- Job: the removable side of a toggle clamp's split housing.
- Datum: rod axis at the neck's top, z up. Joint plane at y −7; the lid lies beyond it, to y −35 at most.
- The other half spans x −27 to 52, z 0 to 83. It has M5 threads at (x, z) = (−20, 30), (−14, 65), (42, 42), and 4 mm dowels standing 8 proud at (−20, 8), (42, 27).
- From below, M5 neck screws at (±20.5, −20.5) reach 10 up.
- Pivot at (11, 54): needle cup 14 x 10 from y −10.5, shaft end at −22.5, 4.9 kN. Lever and washer reach y −10.
- The rod's pin travels from z 19.5 to 40.5. It carries a 16 mm roller to y −19 and a 14 mm collar to −26. The roller runs on a plate 6 thick, its face at x −8. Across from it, a stop plate 6 thick has its face at x 27.3 and reaches y −9.9.
- Without air, the pin must be driven down from above.
- 300 a year.

The lid carries half the pivot's load, so it is a structural piece: 25 thick, milled from 6061-T6, with the other half's outline.

Its pocket is stepped to what moves inside. It is 3 deep for the lever, down to y −19.5 for the roller and its plate, and a 15 wide track to −27 for the collar. That leaves 5 of outer wall. The cup's hole is bored 13.98 for a press fit and stops at y −23.5, just past the shaft, so 8.5 of metal closes it against dirt. It bears 4,900 / (14 × 10) = 35 MPa.

The dowel holes are 4.02, so the lid slides onto the dowels and lines up the two bearings. Three M5 x 30 screws sink 6 into the outer face. Two M5 threads below join it to the neck.

For release, a 6.5 hole runs down from the top, 15 to the side of the rod, straight onto the roller. A punch fits it, and an M8 plug closes it in normal use.

The model, in build123d:

```python
"""Clamp lid."""

import math
from types import SimpleNamespace
from build123d import *

Y = Vector(0, 1, 0)
Z = Vector(0, 0, 1)
ON_BASE = (Align.CENTER, Align.CENTER, Align.MIN)
PITCH = {3: 0.5, 4: 0.7, 5: 0.8, 6: 1, 8: 1.25, 10: 1.5}
CLEAR = {3: 3.4, 4: 4.5, 5: 5.5, 6: 6.6, 8: 9, 10: 11}
SINK = {3: 6, 4: 7.5, 5: 9, 6: 11, 8: 14}
LEAD = 0.5  # lead-in chamfer
PRESS = 0.02
DOWEL_D = 4
DOWEL_HOLE = 7
OVER_CENTRE = 0.5
FLOOR = 5
LIP = 2
BIG = SimpleNamespace(
    name="40", bore=40, stroke=21, side=54, corner=4, barrel_h=68, neck_side=54, neck_h=32, spigot=5, boss_d=22, stop_z=-45, ports=(-41, -88), well_d=30, well_z=-92,
    tie=5, tie_at=20.5, tie_l=100, tie_sink=10, dowels=[(-8, -18), (8, -18)],
    piston_h=18, ring=35.5, cord=2.5, groove_d=35.8, groove_w=3.3, band_w=4, rod=10, thread=8, eye_thread=6, stud=10, seal=(18, 5), bush=15,
    head_side=54, head_h=68, slot=20, slot_r=5, pivot=(11, 54), drop=14, link=20, link_t=6, side_t=4, pin=8, hub_r=7.5, eye_r=7, fork=(8, 10.5, 16.5),
    guide_l=50, shoe=(12, 14, 4), overrun=4.5, shaft=8, shaft_l=40, series="HN", bearing=(12, 8), needles=19, washer=14,
    face_screw=4, face_holes=[(-14, 7), (14, 7), (-13, 41), (-8, 64), (8, 64)], plate_w=46, cover_y=19, guard_w=40, sill=28, gap=0.6, newtons=750)
SMALL = SimpleNamespace(
    name="25", bore=25, stroke=18, side=42, corner=3, barrel_h=54, neck_side=48, neck_h=24, spigot=4, boss_d=16, stop_z=-34, ports=(-31, -70.5), well_d=18, well_z=-73.5,
    tie=4, tie_at=14, tie_l=80, tie_sink=6, dowels=[(0, -16), (0, 16)],
    piston_h=14, ring=21.5, cord=2, groove_d=21.7, groove_w=2.7, band_w=2.5, rod=8, thread=6, eye_thread=5, stud=8, seal=(14, 4), bush=12,
    head_side=44, head_h=80, slot=18, slot_r=4, pivot=(9, 58), drop=13, link=17, link_t=5, side_t=3, pin=5, hub_r=6, eye_r=5, fork=(6, 8.5, 14),
    guide_l=40, shoe=(9, 10, 3), overrun=2.5, shaft=6, shaft_l=36, series="HK", bearing=(10, 9), needles=12, washer=12,
    face_screw=4, face_holes=[(-7, 20), (7, 20), (0, 64)], plate_w=38, cover_y=14, guard_w=38, sill=37, gap=0.8, newtons=290)
for size in (BIG, SMALL):
    size.tail = (math.sqrt(size.link**2 - OVER_CENTRE**2), size.pivot[1] - size.drop)  # the lever's link pin, closed
    size.pin_z = size.tail[1] + OVER_CENTRE  # the rod's pin, closed
    size.open_z = size.pin_z - size.stroke
    size.piston_thread = size.stud + 1.5
    size.lever_t = size.slot - 2.1
    size.bottom = -size.neck_h - size.barrel_h
    size.ties = [(x * size.tie_at, y * size.tie_at) for x in (-1, 1) for y in (-1, 1)]
SINGLE = SimpleNamespace(**{**vars(BIG), "link_t": 10, "side_t": 0, "gap": 0.5})  # one arm: one wide link, and rollers that take its thrust
HEAVY = SimpleNamespace(**{**vars(SINGLE), "shaft": 10, "shaft_l": 45, "bearing": (14, 10), "needles": 23, "washer": 16, "gap": 0.3})  # a single arm bears 120 N m, 9.9 kN on its shaft
BIG.spanner, SMALL.spanner = (4, 12), (2.5, 10)  # two holes for a pin spanner under the piston: diameter, and distance from the axis
BAR_T = 10
TIP_H = 9.6
SHIM_T = 1
for size in (BIG, SMALL, HEAVY):
    size.reach = size.gap / 2 + TIP_H + BAR_T + SHIM_T  # from the middle of the panel to a bar's seat
ROLLER_D = 16
WEAR_T = 6
WEAR_W = 38
CASE_W = 64
CASE_SPLIT = 7
CASE_NOSE = 52
CASE_CHAMFER = 2
CASE_OUTLINE = [(-27, 0, 0), (CASE_NOSE, 0, 10), (CASE_NOSE, 50, 8), (22, 84, 8), (-27, 70, 4)]
CASE_SCREWS = [(-20, 30), (-14, 65), (42, 42)]
CASE_DOWELS = [(-20, 8), (42, 27)]
RELEASE = Vector(-2, -15, 75)  # without air, a punch through this plugged hole drives the roller back


def at(point, z_dir=Z, x_dir=None):
    return Plane(origin=point, z_dir=z_dir, x_dir=x_dir).location


def holes(points, way, d, depth, lead=0):
    """Round holes from these points along way."""
    with Locations(*[at(p, way) for p in points]):
        Cylinder(d / 2, depth, align=ON_BASE, mode=Mode.SUBTRACT)
        if lead:
            Cone(d / 2 + lead, d / 2, lead, align=ON_BASE, mode=Mode.SUBTRACT)


def tapped(points, way, d, depth):
    """Blind threads, drilled two pitches deeper."""
    holes(points, way, d, depth)
    holes(points, way, round(d - PITCH[d] + 0.01, 1), depth + 2 * PITCH[d])


def screw_holes(points, way, d, depth, sink):
    holes(points, way, CLEAR[d], depth)
    holes(points, way, SINK[d], sink)


def outline(corners, plane=Plane.XY):
    """A polygon of corners (u, v) or (u, v, radius)."""
    with BuildSketch(plane) as sketch:
        Polygon(*[c[:2] for c in corners], align=None)
        for u, v, r in (c for c in corners if len(c) > 2 and c[2]):
            fillet(sketch.vertices().sort_by_distance((u, v, 0))[0], r)
    return sketch.sketch


def across(sketch, width):
    extrude(sketch, amount=width / 2, both=True)


def cut_box(centre, *sizes):
    with Locations(centre):
        Box(*sizes, mode=Mode.SUBTRACT)


def head_base(s, dowels, base=0):
    holes([(0, 0, base)], Z, s.rod + 0.5, FLOOR - base)
    tapped([(x, y, base) for x, y in s.ties], Z, s.tie, s.tie_l + s.tie_sink + s.bottom + 1.5)
    holes([(x, y, base) for x, y in dowels], Z, DOWEL_D + PRESS, DOWEL_HOLE)


def track(s, width, overrun, y=0):
    """The outline of a slot along the way of the rod's pin."""
    with BuildSketch(Plane.XZ.offset(-y)) as sketch:
        with Locations((0, s.open_z + s.stroke / 2)):
            SlotCenterToCenter(s.stroke + 2 * overrun, width, rotation=90)
    return sketch.sketch


SUPPORT_X, STOP_X = -ROLLER_D / 2, BIG.link + BIG.eye_r + 0.3  # the stop stands clear at dead centre, and takes the crank only if the arm is struck shut


def roller_room(half_width):
    """For the rollers and the wear plate that they run on."""
    s, left, r = SINGLE, SUPPORT_X - WEAR_T, ROLLER_D / 2 + 0.5
    extrude(outline([(left, s.open_z - r, 4), (r, s.open_z - r, r), (r, s.pin_z + r, r), (left, s.pin_z + r, 4)], Plane.XZ), amount=half_width, both=True, mode=Mode.SUBTRACT)


def case(side):
    """What lies on that side of the joint plane: -1 gives the lid, 1 the other half, whose outer face is partly cut back by 5 to seat a sensor unit."""
    s, left, right = HEAVY, SUPPORT_X - WEAR_T, STOP_X + WEAR_T
    with BuildPart() as part:
        across(outline(CASE_OUTLINE, Plane.XZ), CASE_W)
        cut_box((s.plate_w / 2 + 3 - CASE_W, CASE_W / 2, 0), 2 * CASE_W, CASE_W - s.head_side, 200)
        chamfer(part.faces().sort_by(Axis.Y)[-1 if side > 0 else 0].edges(), CASE_CHAMFER)
        extrude(outline([(left, LIP, 4), (right, LIP, 4), (right, 52, 4), (22, 66, 4), (0, 66, 4), (0, 52, 2), (left, 52, 4)], Plane.XZ), amount=s.slot / 2, both=True, mode=Mode.SUBTRACT)
        extrude(outline([(0, 48), (right, 48), (right + 36, 84), (0, 120)], Plane.XZ), amount=CASE_SPLIT, both=True, mode=Mode.SUBTRACT)
        roller_room(WEAR_W / 2 + 0.5)
        extrude(track(s, 2 * s.eye_r + 1, 0), amount=s.head_side / 2, both=True, mode=Mode.SUBTRACT)  # for the collars
        head_base(s, [(-x, -y) for x, y in s.dowels])  # it stands half a turn round on its neck
        holes([(s.pivot[0], side * s.slot / 2, s.pivot[1])], Y * side, s.bearing[0] - PRESS, (s.shaft_l - s.slot) / 2 + 1, LEAD)
        split(bisect_by=Plane((0, -CASE_SPLIT, 0), z_dir=Y * side))
        holes([(x, -CASE_SPLIT, z) for x, z in CASE_DOWELS], Y * side, DOWEL_D - side * PRESS, 9)
    return part.part


with BuildPart() as part:
    add(case(-1))
    screw_holes([(x, -CASE_W / 2, z) for x, z in CASE_SCREWS], Y, 5, CASE_W / 2, 6)
    holes([RELEASE], Z, 10.5, 10)
    tapped([RELEASE], -Z, 8, 9.5)
    holes([RELEASE], -Z, 6.5, RELEASE.Z - HEAVY.pin_z)

result = part.part
```
